At a robot's elbow, one shaft must tie both ears of a fork together and carry a spring balancer on each end. Measured from the middle plane, the ears hold hollow trunnions from 112 to 155 mm on each side; the trunnions and two taper roller bearings have 60 mm bores and, with a spacer of 61 mm bore between them, form a stack that ends 184 mm out, which the shaft must clamp to set the bearings' preload. Each balancer's eye, 50 mm wide with a 40 mm bush, is centred 226 mm out, swings on the shaft and pulls with 5.5 kN across it; a cap 64 mm across keeps it on. The shaft goes in from one side, with the whole stack in place, and the balancers follow. Build rate: 600 a year.

Going in from one side decides the form: one fixed collar, and nothing else thicker than the 60 mm bores. The collar is 70 mm across. At the far end an M50x1.5 thread takes a lock nut. The 59.98 mm seat stops 4 mm short of the stack's end, so the nut presses on the trunnion and not on the shaft's own shoulder. A plain slotted nut could work loose there and let the preload go, so a keyway 6 mm wide and 3 mm deep runs the length of the thread, for the tab washer of a KM10 nut. The tab reaches 2.5 mm in. The keyway's floor, 22 mm from the axis, stays 2 mm outside the journal.

The nut's face and the washer are only 61 mm across, and alone would press on little but the chamfered edge of the trunnion's 60 mm bore. The trunnion's designer is therefore asked for a steel ring to go under the washer: 50.5 mm in the bore, with a flange 80 mm across and 3 mm thick, and a 59.8 mm spigot that reaches 3 mm into the 4 mm left free by the seat. Ring, washer and nut end 184 + 3 + 1.25 + 11 = 199.25 mm out, still on the thread and 1.75 mm short of the balancer's eye.

The seat slides through every ring, so no bearing is forced on. Beyond collar and thread, journals of 39.96 mm run in the bushes from 200 to 252 mm, 1 mm longer than the eyes on each side. Two M8 threads in each end hold the caps.

At the ear's inner face the pull gives 5.5 kN x 114 mm = 627 N m, or 30 MPa. The thread's relief groove sees about 24 MPa in bending. Quenched and tempered 42CrMo4 has ample reserve and wears well under the bushes. The shaft is turned, then seat and journals are ground in one holding.

The part in FreeCAD (millimetres):

```python
"""Elbow shaft."""

import FreeCAD as App
import Part
from FreeCAD import Vector

SIDES = (1, -1)
LUG_X1 = 200
ELBOW_SHAFT_D, ELBOW_THREAD, ELBOW_NUT, TRUNNION_END = 59.98, (50, 1.5), (70, 11), 184
JOURNAL_D = 40
JOURNAL_X0 = LUG_X1
JOURNAL_X1 = 252
CAP_SCREW_GAP = 22


def half_section(points):
    """Corners (r, z), to be revolved about z."""
    corners = [Vector(r, 0, z) for r, z in points]
    return Part.Face(Part.makePolygon(corners + corners[:1]))


CAP_SCREWS = [(0, s * CAP_SCREW_GAP / 2) for s in SIDES]
TAB_KEYWAY = 6, 3  # wide and deep, for the tab of the lock nut's washer
THREAD_RELIEF = 4
THREAD_END = THREAD_RELIEF - TRUNNION_END

edge = 1  # chamfer
journal_r = (JOURNAL_D - 0.04) / 2
thread_r = ELBOW_THREAD[0] / 2
groove_r = (ELBOW_THREAD[0] - 2.3) / 2
shaft_r = ELBOW_SHAFT_D / 2
collar_r = ELBOW_NUT[0] / 2

section = [
    (0, -JOURNAL_X1),
    (journal_r - edge, -JOURNAL_X1),
    (journal_r, -JOURNAL_X1 + edge),
    (journal_r, -JOURNAL_X0),
    (thread_r - edge, -JOURNAL_X0),
    (thread_r, -JOURNAL_X0 + edge),
    # thread groove
    (thread_r, THREAD_END - THREAD_RELIEF),
    (groove_r, THREAD_END - THREAD_RELIEF),
    (groove_r, THREAD_END),
    (shaft_r - edge, THREAD_END),
    (shaft_r, THREAD_END + edge),
    (shaft_r, TRUNNION_END),
    (collar_r - edge, TRUNNION_END),
    (collar_r, TRUNNION_END + edge),
    (collar_r, JOURNAL_X0 - edge),
    (collar_r - edge, JOURNAL_X0),
    (journal_r, JOURNAL_X0),
    (journal_r, JOURNAL_X1 - edge),
    (journal_r - edge, JOURNAL_X1),
    (0, JOURNAL_X1),
]
piece = half_section(section).revolve(Vector(0, 0, 0), Vector(0, 0, 1), 360)

# tab keyway
w, depth = TAB_KEYWAY
r = w / 2
length = JOURNAL_X0 - TRUNNION_END + w + 1  # it runs out in the thread groove
middle = -(TRUNNION_END + JOURNAL_X0) / 2
z0, z1 = middle - length / 2 + r, middle + length / 2 - r
x = thread_r - depth
keyway = Part.Wire([
    Part.LineSegment(Vector(x, r, z0), Vector(x, r, z1)).toShape(),
    Part.Arc(Vector(x, r, z1), Vector(x, 0, z1 + r), Vector(x, -r, z1)).toShape(),
    Part.LineSegment(Vector(x, -r, z1), Vector(x, -r, z0)).toShape(),
    Part.Arc(Vector(x, -r, z0), Vector(x, 0, z0 - r), Vector(x, r, z0)).toShape(),
])
cuts = [Part.Face(keyway).extrude(Vector(depth + 1, 0, 0))]

# cap screws
for s in SIDES:
    for u, v in CAP_SCREWS:
        cuts.append(Part.makeCylinder(8 / 2, 18 + 1, Vector(u, v, s * (JOURNAL_X1 + 1)), Vector(0, 0, -s)))

result = piece.cut(cuts)
Part.show(result)
```
